This body swings in a robot's fork and carries the last motor. Datum: wrist centre, x toward the tool, y along the pivot.

- Fork: 90 mm between its lands, throat 65 mm behind the pivot.
- Pivot drive: its output face, Ø50, lies at y = −32 with eight M5 threads on Ø30. Its fixed housing, Ø72, reaches in to y = −35. The screws can only be driven from the +y side.
- Opposite side: a 30 × 42 × 7 bearing and a 42 mm lip seal, 7 wide, on a fixed pin, with a 2 mm tube flange under the bearing.
- Last motor: 40 square, from x = 52 back to x = −40. Its adapter needs a face at x = 58, a Ø61 bore and six M4 on Ø69.
- Zero marks: notches 4 mm wide, one at the top (+z) of the fork's cheek on the drive side, one on the −y side of the adapter's rim. The body needs a notch to match each; the first pair lines up when the wrist is straight.

Pivot torque peaks at 74 N·m. Low mass matters. IP54; 400 a year.

The body is mostly a hole for the motor, so it is sand cast in A356-T6 round one core and machined from three sides.

It is 88 mm wide, which leaves 1 mm to each land of the fork. The core makes a room 47 mm square, 3.5 mm clear of the motor on each side and 4 mm behind it.

On the drive side a Ø74 recess, 10 deep, clears the fixed housing by 1 mm, and a Ø50 pilot centres the output. A 6 mm web takes the eight screws. They are reached through a Ø39.5 bore from the far side, across the motor's room, before the motor goes in.

The far side is bored Ø41.98 by 17 deep. That grips the bearing's outer ring and holds flange, bearing and seal in one line. A Ø12 hole bored with the pilot lets this seat be centred on it from the other side.

That hole and the eight screw holes also open the motor's room to the drive side, where a bare metal joint alone would not surely keep IP54. So a thin bead of liquid gasket goes round the corner of the Ø50 pilot before the output is screwed on. It closes the joint outside all nine holes. The rest of the face stays dry, as its friction carries the pivot's torque.

CAD program (build123d, mm):

```python
"""Wrist body."""

import math
from collections import namedtuple
from functools import cache
from build123d import *

PITCH = {3: 0.5, 4: 0.7, 5: 0.8, 6: 1, 8: 1.25, 10: 1.5, 14: 2}
CLEAR = {3: 3.4, 4: 4.5, 5: 5.5, 6: 6.6, 8: 9, 10: 11, 14: 15}
LEAD = 0.5  # lead-in chamfers
PRESS = 0.02
DRILL_POINT = 140
Holes = namedtuple("Holes", "seat points d depth pitch through", defaults=(0, True))
Bore = namedtuple("Bore", "seat d depth")
Notch = namedtuple("Notch", "seat radius angle depth wide", defaults=(5, 4))
NOTCH_RUN = 14
WAYS = {"+x": ((1, 0, 0), (0, 1, 0)), "-x": ((-1, 0, 0), (0, -1, 0)), "+y": ((0, 1, 0), (-1, 0, 0)),
        "-y": ((0, -1, 0), (1, 0, 0)), "+z": ((0, 0, 1), (1, 0, 0)), "-z": ((0, 0, -1), (1, 0, 0))}
CENTRE = [(0, 0)]


def seat(way, x=0, y=0, z=0):
    return Plane((x, y, z), x_dir=WAYS[way][1], z_dir=WAYS[way][0])


def polar(radius, angle):
    return radius * math.cos(math.radians(angle)), radius * math.sin(math.radians(angle))


def ring(circle, count, start=0):
    return [polar(circle / 2, start + 360 * k / count) for k in range(count)]


def tapped(on, points, d, depth, through=False, pitch=None):
    return Holes(on, points, d, depth, pitch or PITCH[d], through)


def drill_depth(holes):
    return holes.depth + 3 * holes.pitch


Wave = namedtuple("Wave", "flange thick circle count screw body output out_circle out_count out_screw")
WAVE_20 = Wave(93, 8, 82, 6, 5, 72, 50, 30, 8, 5)
WAVE_17 = Wave(78, 8, 69, 6, 4, 63, 38, 22, 6, 4)
Ring = namedtuple("Ring", "bore outer wide")
J5_BEARING = Ring(30, 42, 7)


def case_points(unit):
    return ring(unit.circle, unit.count, 180 / unit.count)


def output_points(unit):
    return ring(unit.out_circle, unit.out_count)


HEAD = (58, -125, -196, 42)
HEAD_HALF = 67
FORK_HALF = 45
NEAR_LAND = seat("-y", 0, -HEAD_HALF, 0)
FORE_MARK = Notch(NEAR_LAND, HEAD[0] - 2.5, 90, HEAD_HALF - FORK_HALF)
WRIST_HALF, WRIST_DISC_R, WRIST_DISC_TO, WRIST_BOSS_R, WRIST_NOSE = 44, 48, -24, 29, 58
WRIST_BARREL = [(0, -55), (20, -53), (32, -49), (36, -42), (36, 20), (40, 44), (40, WRIST_NOSE + 8), (0, WRIST_NOSE + 8)]
WRIST_ROOM, WRIST_ROOM_BACK = 47, -44
WRIST_NEAR, WRIST_FAR, WRIST_FACE = seat("-y", 0, -WRIST_HALF, 0), seat("+y", 0, WRIST_HALF, 0), seat("+x", WRIST_NOSE)
WRIST_RECESS = Bore(WRIST_NEAR, WAVE_20.body + 2, 10)
WRIST_PILOT = Bore(WRIST_NEAR.offset(-WRIST_RECESS.depth), WAVE_20.output, 2)  # its corner takes a thin bead of liquid gasket
WRIST_BEARING_BORE = Bore(WRIST_FAR, J5_BEARING.outer - PRESS, 17)
WRIST_ACCESS = Bore(WRIST_FAR.offset(-WRIST_BEARING_BORE.depth), 39.5, 53)
WRIST_HOLES = Holes(seat("+y", 0, -26, 0), output_points(WAVE_20), CLEAR[WAVE_20.out_screw], 6)
WRIST_DATUM = WRIST_HOLES._replace(points=CENTRE, d=12)  # bored with the pilot; the bearing's seat is centred from it
ADAPTER_BORE = Bore(WRIST_FACE, 61, 7)
J6_CASE_TAPS = tapped(WRIST_FACE, case_points(WAVE_17), WAVE_17.screw, 9)
WRIST_MARKS = [Notch(WRIST_NEAR, WRIST_DISC_R - 2.5, FORE_MARK.angle), Notch(WRIST_FACE, 36.5, 180)]


def spin(points, on=Plane.XY, mode=Mode.ADD):
    """Revolves a half section, given as radius and height, about the seat's normal."""
    section = Face(Wire.make_polygon([on.from_local_coords((r, 0, z)) for r, z in points]))
    revolve(section, Axis(on.origin, on.z_dir), mode=mode)


def disc(d, low, high, on=Plane.XY, mode=Mode.ADD, at=(0, 0)):
    centre = Plane(on.from_local_coords((*at, low)), x_dir=on.x_dir, z_dir=on.z_dir)
    add(Solid.make_cylinder(d / 2, high - low, centre), mode=mode)


def pad(outline, low, high, on=Plane.XY, mode=Mode.ADD, taper=0):
    extrude(on.offset(low) * outline, amount=high - low, dir=on.z_dir, taper=taper, mode=mode)


def bore(*bores):
    """Machined seats, each with its lead-in."""
    for on, d, depth in bores:
        spin([(0, -depth), (d / 2, -depth), (d / 2, -LEAD), (d / 2 + LEAD, 0), (0, 0)], on, Mode.SUBTRACT)


def notch(*notches):
    for on, radius, angle, depth, wide in notches:
        pad(egg(polar(radius + wide / 2, angle), wide / 2, polar(radius + NOTCH_RUN, angle), wide / 2), -depth, 0.5, on, Mode.SUBTRACT)


def recess(*bores):
    for on, d, depth in bores:
        disc(d, -depth, 0, on, Mode.SUBTRACT)


def drill(*sets):
    """Plain and tapped holes; a blind thread has its pilot hole and drill point below it."""
    for holes in sets:
        r, core = holes.d / 2, (holes.d - holes.pitch) / 2
        section = [(0, 0.5), (r, 0.5), (r, -holes.depth), (0, -holes.depth)]
        if holes.pitch and not holes.through:
            tip = drill_depth(holes) + core / math.tan(math.radians(DRILL_POINT / 2))
            section[3:] = [(core, -holes.depth), (core, -drill_depth(holes)), (0, -tip)]
        tool = Solid.revolve(Face(Wire.make_polygon([(x, 0, z) for x, z in section])), 360, Axis.Z)
        add([holes.seat.location * Pos(x, y) * tool for x, y in holes.points], mode=Mode.SUBTRACT)


def rounded(width, height, radius):
    with BuildSketch(mode=Mode.PRIVATE) as outline:
        RectangleRounded(width, height, radius)
    return outline.face()


def egg(big, big_r, small, small_r, less=0):
    """Two circles and their common tangents."""
    a, b = Vector(big), Vector(small)
    way = math.degrees(math.atan2((b - a).Y, (b - a).X))
    spread = math.degrees(math.acos((big_r - small_r) / (b - a).length))
    p = [a + Vector(polar(big_r - less, way + t)) for t in (spread, 180, -spread)]
    q = [b + Vector(polar(small_r - less, way + t)) for t in (-spread, 0, spread)]
    return Face(Wire([Edge.make_three_point_arc(*p), Edge.make_line(p[2], q[0]), Edge.make_three_point_arc(*q), Edge.make_line(q[2], p[0])]))


@cache
def wrist_skin():
    with BuildPart() as skin:
        spin(WRIST_BARREL, Plane.YZ)
        spin([(0, -WRIST_HALF - 6), (WRIST_DISC_R, -WRIST_HALF - 6), (WRIST_DISC_R, WRIST_DISC_TO - 4), (WRIST_DISC_R - 3, WRIST_DISC_TO),
              (WRIST_BOSS_R + 9, WRIST_DISC_TO + 3), (WRIST_BOSS_R + 2, 20), (WRIST_BOSS_R, 32), (WRIST_BOSS_R, WRIST_HALF + 6),
              (0, WRIST_HALF + 6)], seat("+y"))
    return skin.part


@cache
def wrist_room():
    with BuildPart() as room:
        pad(rounded(WRIST_ROOM, WRIST_ROOM, 10), WRIST_ROOM_BACK, WRIST_NOSE + 12, Plane.YZ)
        disc(WRIST_ACCESS.d - 5, -30, 10, WRIST_FAR)
    return room.part


with BuildPart() as body:
    add(wrist_skin())
    add(wrist_room(), mode=Mode.SUBTRACT)
    for face in (WRIST_NEAR, WRIST_FAR, WRIST_FACE):
        disc(120, 0, 15, face, Mode.SUBTRACT)
    bore(WRIST_RECESS, WRIST_PILOT, WRIST_BEARING_BORE, ADAPTER_BORE)
    recess(WRIST_ACCESS)
    notch(*WRIST_MARKS)
    drill(WRIST_HOLES, WRIST_DATUM, J6_CASE_TAPS)

result = body.part
```
